This piece joins a robot's rubber tyre to its gearmotor. Distances are in mm outward along the axle from the shoulder on the motor's shaft.

- Shaft: 8 mm up to the shoulder, then 6 mm for 13 mm, with a flat 2.5 from the axis that starts 1 beyond the shoulder.
- Tyre: moulded and bonded on, from 9 to 39, bore 58, with an inner rib 12 wide and 1 high at its middle.
- Cap: a disc of 52.1 x 3, pressed in flush with the outer end.
- A chassis lip reaches out to 6, from 23 above the axis upward, so nothing large may start before 9.
- Loads: 28 N of weight, or 78 N when someone leans on the robot, 1 N m of peak torque, and a 60 N sideways knock at the tyre's foot.
- The wheel must come off for service.
- 200 a year, dry indoor use.

Everything here is round about one axis, so I turn it from 6061-T6 bar. Boss, rim and bore are cut in one chucking, which keeps the tyre true to the shaft.

The chassis lip rules out a full-width hub. An 18 mm boss, 9 mm long, carries the wheel past it, and only then does the 58 mm rim begin. A 4 mm web joins the two, so that boss and web together grip the full 13 mm of shaft. The hub stops on the shaft's shoulder, and an M4 set screw, 4.5 mm from the boss's end, bears on the flat and lets the wheel come off.

The rim is bored to 51 mm to save weight, which leaves 3.5 mm of wall, or 2.5 under the groove for the tyre's rib. At the outer end a 52 mm seat, 3 mm deep, takes the cap with 0.1 mm of grip. Small chamfers lead in the shaft and the cap.

The model, in OpenSCAD:

```openscad
// Hub. z runs outward along the axle from the boss's end; the set screw lies along +x.

$fn = 180;

M4 = 4;
TYRE_W = 30;
HUB_D = 58;
HUB_BORE = 51;
HUB_WEB = 4;
BOSS_D = 18;
BOSS_L = 9;
SET_SCREW_AT = 4.5;
SET_SCREW = M4;
KEY_W = 12;
KEY_DEPTH = 1;  // groove that keeps the bonded tyre from creeping sideways
CAP_SEAT = 52;
CAP_T = 3;
LEAD_IN = 0.5;
CAP_EDGE = 0.3;
SHAFT_D = 6;
HUB_L = BOSS_L + TYRE_W;
TREAD_AT = BOSS_L + TYRE_W / 2;

rim = HUB_D / 2;

module profile() {
    difference() {
        polygon([
            [SHAFT_D / 2 + LEAD_IN, 0],
            [BOSS_D / 2 - LEAD_IN, 0],
            [BOSS_D / 2, LEAD_IN],
            [BOSS_D / 2, BOSS_L],
            [rim, BOSS_L],
            [rim, HUB_L],
            [CAP_SEAT / 2 + CAP_EDGE, HUB_L],
            [CAP_SEAT / 2, HUB_L - CAP_EDGE],
            [CAP_SEAT / 2, HUB_L - CAP_T],
            [HUB_BORE / 2, HUB_L - CAP_T],
            [HUB_BORE / 2, BOSS_L + HUB_WEB],
            [SHAFT_D / 2, BOSS_L + HUB_WEB],
            [SHAFT_D / 2, LEAD_IN]
        ]);
        translate([rim, TREAD_AT])
            square([2 * KEY_DEPTH, KEY_W], center = true);
    }
}

module hub() {
    difference() {
        rotate_extrude()
            profile();
        translate([0, 0, SET_SCREW_AT])
            rotate([0, 90, 0])
                cylinder(d = SET_SCREW, h = BOSS_D);
    }
}

hub();
```
